Please design the outer skin and edges of a glazed cabinet door. Measure x from its hinge edge, y from mid-height and z inward from its front face.

The door covers a frame opening from x = 25.5 to 550.5 and y = ±232. The next door begins beyond x = 575.5, and fixed covers begin at y = ±256. A 14 mm wide seal needs a bed at z = 33, 2 mm in from the hinge and latch edges; inner rails carry it along top and bottom.

The pane, 410 x 370 mm, is centred at x = 267 on 8 mm tape along its edge. Two hinge leaves take M4 screws in the hinge edge at z = 23, y = ±124, ±147 and ±170. A 5 mm strip welded behind that edge holds their threads. The handle's neck, 25 mm round with four flats 22.4 mm across, sits at x = 519, y = 0, and must not turn.

The finished door weighs about 7.3 kg. It is wiped with isopropanol. The cabinet is purged with nitrogen, which also fills the door's hollow, so skin and edges must be gas-tight. Yearly need: 2,400.

One blank of 1 mm stainless 304 gives the front and all four edges, so no seam crosses the face. At 2,400 a year and this size, laser and press brake need no press tool.

The pan is 574 x 502 mm. That leaves 1.5 mm to the line shared with the next door and 5 mm to the covers above and below. It is 33 mm deep, to put the seal's bed where it is asked. Lips 18 mm wide on the hinge and latch edges carry the 14 mm seal with 2 mm to spare on each side. Top and bottom have no lips, since the rails form the bed there.

The window is 390 x 350 mm. It laps the glass by 10 mm and so hides the 8 mm tape. The handle's hole repeats the neck's four flats with 0.15 mm of play all round, which keys the handle against turning. Six 4.5 mm holes pass the hinge screws, which must be set in sealant to close them gas-tight. The model still lacks this sealant and the strip that holds the screws' threads. Corners are relieved for the brake. Off the brake they stand open, each with a 2.5 mm square hole at the face, a slit of about 0.2 mm up the edge and one of 0.15 mm across the lip's end, which would let nitrogen out and isopropanol in. So all four are TIG-welded gas-tight, with filler over a copper backing to close the hole, and dressed flush before the door is fitted out. That takes about 50 mm of weld at each corner, or 0.2 m a pan. The model shows the corners as they leave the brake, without the beads.

The model, in build123d:

```python
"""Door pan."""

from build123d import *

SKIN = 1
RELIEF_T, CORNER_GAP = 2.5, 0.15  # at folded corners: relief in thicknesses, gap in mm
DOOR_W = 574
DOOR_H = 502
DOOR_T = 33
LIP = 18
WINDOW_X, WINDOW_W, WINDOW_H, WINDOW_R = 267, 390, 350, 25
HINGE_YS = (-147, 147)
LEAF_SCREW_Z = 23
LEAF_PITCH = 23
LATCH_X = 519
BARREL_D = 22
NECK_D = 25
CUT = Mode.SUBTRACT
TO_RIGHT = Rot(0, 90, 0)


def folded(corners, t, length, plane, radii=None):
    """A bent strip, centred on the plane. The sheet lies left of the corners; inside radii are t unless given."""
    right = [Vector(c) for c in corners]
    normals = [Vector(a.Y - b.Y, b.X - a.X).normalized() for a, b in zip(right, right[1:])]
    left = [p + (m + n) * t / (1 + m.dot(n)) for p, m, n in zip(right, normals[:1] + normals, normals + normals[-1:])]
    with BuildPart() as strip:
        with BuildSketch(plane.offset(-length / 2)) as section:
            Polygon(*right, *left[::-1], align=None)
            for k, r in enumerate(radii or [t] * (len(right) - 2), 1):
                inner, outer = (left, right) if normals[k - 1].cross(normals[k]).Z > 0 else (right, left)
                fillet(section.vertices().sort_by_distance(inner[k])[0], r)
                fillet(section.vertices().sort_by_distance(outer[k])[0], r + t)
        extrude(amount=length, dir=plane.z_dir)
    return strip.part


def trough(w, h, lip=0):
    """Corners of a U that stands on its web, or of a C with lips."""
    corners = [(-w / 2, h), (-w / 2, 0), (w / 2, 0), (w / 2, h)]
    return [(lip - w / 2, h), *corners, (w / 2 - lip, h)] if lip else corners


def tray(l, w, h, t, lip=0, skirt=0):
    """A pan on z = 0 with four walls, lips along l, ends higher by skirt, and relieved corners as they leave the brake."""
    with BuildPart() as pan:
        for corners, length, plane in ((trough(w, h, lip), l, Plane.YZ), (trough(l, h + skirt), w, Plane.XZ)):
            with BuildPart():
                add(folded(corners, t, length - 2 * (t + CORNER_GAP), plane))
                with Locations(plane.offset(-length / 2), plane.offset(length / 2)):
                    Box(l + w, 2 * RELIEF_T * t, 2 * RELIEF_T * t, mode=CUT)
    return pan.part


def holes(d, *places, depth=12):
    with Locations(*places):
        Cylinder(d / 2, depth, mode=CUT)


def neck_outline(play=0.0):
    with BuildSketch() as outline:  # four flats key the rose in the door
        Circle(NECK_D / 2 + play)
        Rectangle(BARREL_D + 0.4 + 2 * play, BARREL_D + 0.4 + 2 * play, mode=Mode.INTERSECT)
    return outline.sketch


LEAF_SCREWS = [y + k * LEAF_PITCH for y in HINGE_YS for k in (-1, 0, 1)]

with BuildPart() as pan:
    with Locations((DOOR_W / 2, 0)):
        add(tray(DOOR_H, DOOR_W, DOOR_T, SKIN, LIP), rotation=(0, 0, 90))  # its four corners are then welded gas-tight and dressed flush; no beads are drawn
    with BuildSketch():
        with Locations((WINDOW_X, 0)):
            RectangleRounded(WINDOW_W, WINDOW_H, WINDOW_R)
        with Locations((LATCH_X, 0)):
            add(neck_outline(0.15))
    extrude(amount=SKIN, mode=CUT)
    holes(4.5, *[Pos(0, y, LEAF_SCREW_Z) * TO_RIGHT for y in LEAF_SCREWS])

result = pan.part
```
